A centrifuge motor must float on soft bushes under the roof of its tower; this part joins the two. Origin: motor axis, at the motor's front face.

The motor weighs 160 g. Its face has a boss 13 mm across and 4.5 high, and M3 threads at (±12.5, 0), which screws may enter by no more than 3 mm. We use M3 × 5 screws with 0.8 mm lock washers. The three gel bushes are made for a 10 mm hole in 1.5 mm sheet, have 14 mm flanges, and sit at (0, 25.5) and (±22.1, −12.75). The tower is 35.2 mm in radius inside. Its roof is 3.5 mm above the motor's face, open to 17.5 mm radius in the middle and rounded by 3.7 mm at the outer corner. The motor must be able to wobble by about 1.5 mm.

Someone tugging at the rotor can pull 30 N along the axis. Build quantity is 10,000 a year.

The bushes call for 1.5 mm sheet, and that thickness also suits the screws: 5 − 0.8 − 1.5 leaves 2.7 mm in the motor, under the 3 mm limit.

A plain disc does the job. Its 33.5 mm radius supports the bushes' flanges, which reach 32.5 mm, and leaves about 1.5 mm sideways to the tower's rounded corner for wobble. The central hole is 13.1 mm, so the motor's boss centres the plate. The screw holes are 3.4 mm.

With 10 N at each bush, 13 mm outside the motor screws' radius, a strip 15 mm wide sees 130 / 5.6 ≈ 23 MPa, which is little for steel.

The disc is flat, so one press stroke can pierce and blank it from galvanised strip, with no bending or later finish. The narrowest web, between a bush's hole and the rim, is 3 mm, twice the thickness, which pierces cleanly.

The model, in FreeCAD:

```python
"""Motor plate."""

import math

import FreeCAD as App
import Part
from FreeCAD import Vector

MOTOR_BOSS = 13
MOTOR_SCREWS = [(-12.5, 0), (12.5, 0)]
PLATE_R = 33.5
PLATE_T = 1.5
MOUNT_R = 25.5
MOUNT_HOLE = 10


def oval(bearing, x, y, z=0):
    return Vector(x * math.sin(math.radians(bearing)), -y * math.cos(math.radians(bearing)), z)


MOUNTS = [oval(a, MOUNT_R, MOUNT_R) for a in (60, 180, 300)]
PLATE_HOLES = [((0, 0), MOTOR_BOSS + 0.1)] + [(p, 3.4) for p in MOTOR_SCREWS] + [((p.x, p.y), MOUNT_HOLE) for p in MOUNTS]

plate = Part.makeCylinder(PLATE_R, PLATE_T)
for (x, y), d in PLATE_HOLES:
    plate = plate.cut(Part.makeCylinder(d / 2, PLATE_T + 2, Vector(x, y, -1)))

result = plate
Part.show(result)
```
